Current enters a 24 V motor through two of these, at 0.73 A in normal use and 9 A for three seconds at stall. Each passes through a 3.97 x 0.43 mm slot in a plastic brush holder that is 4.8 mm thick there; taking the slot's inner end as datum, a bronze brush spring 5.5 mm wide is welded on at 0.5 to 6 mm inside, and the motor's rim stands 5.3 mm outside, beyond which the user solders a lead by hand. It must not shift in either direction when the lead is pulled. The yearly need is 100,000, for dry rooms.

Soldering, welding and current all suit brass, and one die stroke cuts hole and outline from C260 strip of 0.46 mm. The part stays flat, with no bends.

The inner foot is 6 mm wide and 6.5 mm long, enough for the brush spring. It is 1 mm wider than the tab on each side, and these shoulders stop it at the slot's inner end when the lead is pulled. The 4 mm tab is 0.03 mm tight in the slot. Once it is through, an ear is driven out of each edge, 0.6 mm wide, down onto the holder, which stops it moving inwards.

The tab ends 11.1 mm from the datum, so 5.8 mm stands clear of the rim for the iron. A 1.8 mm hole takes the wire. Beside it 1 mm² of brass remains, about 9 A/mm² at stall, acceptable for three seconds. The tip's corners are cut by 0.9 mm.

The part in build123d (millimetres):

```python
"""Terminal."""

from build123d import *

FLANGE_L = 8.2
RING_L = 20
ADAPTER_L = 4.1
CAN_L = 57
RIM_L = 1.2
PLATE_T = 0.91
HOLDER_T = 1.2
POST_L = 2
HOLDER_BOSS_L = 1.6
TERMINAL_W = 4
TERMINAL_T = 0.46
TERMINAL_OUT = 5.8
TERMINAL_CORNER = 0.9
TERMINAL_HOLE = 1.8
FOOT_W = 6
FOOT_L = 6.5
EAR_W = 0.6
EAR_L = 0.8
ADAPTER_Z = FLANGE_L + RING_L
MOTOR_Z = ADAPTER_Z + ADAPTER_L
SEAT_L = RIM_L + PLATE_T
PLATE_Z = MOTOR_Z + CAN_L - SEAT_L
HOLDER_Z = PLATE_Z - HOLDER_T
TERMINAL_Z = HOLDER_Z - POST_L
TERMINAL_L = MOTOR_Z + CAN_L + TERMINAL_OUT - TERMINAL_Z
TERMINAL_HOLE_AT = TERMINAL_L - TERMINAL_W / 2
staked = True

with BuildPart() as terminal:
    with BuildSketch() as outline:
        Rectangle(FOOT_W, FOOT_L, align=(Align.CENTER, Align.MAX))
        Rectangle(TERMINAL_W, TERMINAL_L, align=(Align.CENTER, Align.MIN))
        chamfer(outline.vertices().group_by(Axis.Y)[-1], TERMINAL_CORNER)
        with Locations((0, TERMINAL_HOLE_AT)):
            Circle(TERMINAL_HOLE / 2, mode=Mode.SUBTRACT)
        if staked:  # an ear is driven out of each edge, down onto the holder's boss
            with Locations((0, POST_L + HOLDER_T + HOLDER_BOSS_L + EAR_L / 2)):
                Rectangle(TERMINAL_W + 2 * EAR_W, EAR_L)
                with Locations(*[(hand * (TERMINAL_W - EAR_W) / 2, EAR_L) for hand in (-1, 1)]):
                    Rectangle(EAR_W, EAR_L, mode=Mode.SUBTRACT)
    extrude(amount=TERMINAL_T)

result = terminal.part
```
